While the breaker is closed, a sliding bar locks the shaft of its isolating blades. Design the arm that moves the bar by 18 mm as the main shaft turns 30°. The bar runs roughly level, above the main shaft.

The arm belongs on a steel coupling of 35 mm diameter. This turns inside a fixed nose, 38 mm in the bore and 44 mm outside, which is cut away higher than 8 mm above the axis.

Along the shaft there are 10.2 mm between the lid's wall and the bar's face. The joint's 10 mm pin has a 3 mm head, on the wall's side.

Somebody may force the blade lever while it is locked. Then 250 N at 254 mm, held by a bar 298 mm long, puts 250 × 254 / 298 = 213 N on the pin, nearly upright. The place is open to rain. 1,500 a year.

A stroke of 18 mm in 30° needs 18 / (2 × sin 15°) = 35 mm of radius, with the arm swinging 15° either side of upright.

A ring round the coupling is impossible, as only 1.5 mm separates it from the nose. So the arm sits astride: its foot is cut to the coupling's 35 mm and welded over about 96° of it. The arm is 26 mm wide there and narrows to a round end of 11 mm radius. At the ends of its swing it clears the nose's cut edges by about 1.5 mm.

Thickness follows from the gap. Beside the pin's 3 mm head, 6 mm of plate leaves 1.2 mm for play. It is also ample for the load: 213 / (10 × 6) = 3.6 MPa in the pin's hole.

The shape is flat, so it is laser-cut from S355, and the pin's hole is reamed. Arm and coupling are zinc-plated together against the rain.

CAD program (OpenSCAD, mm):

```openscad
// Interlock crank. Sits astride the coupling.

$fn = 96;

LEVER_R = 35;
COUPLING_D = 35;

CRANK_T = 6;
length = LEVER_R;
radii = [14, 11];
bores = [COUPLING_D, 10];
t = CRANK_T;

module hole(d, point) {
    translate(point) circle(d = d);
}

// Two round ends and their tangents.
module arm(a, radius_a, b, radius_b) {
    hull() {
        translate(a) circle(r = radius_a);
        translate(b) circle(r = radius_b);
    }
}

linear_extrude(height = t)
    difference() {
        arm([0, 0], radii[0], [length, 0], radii[1]);
        hole(bores[0], [0, 0]);
        hole(bores[1], [length, 0]);
    }
```
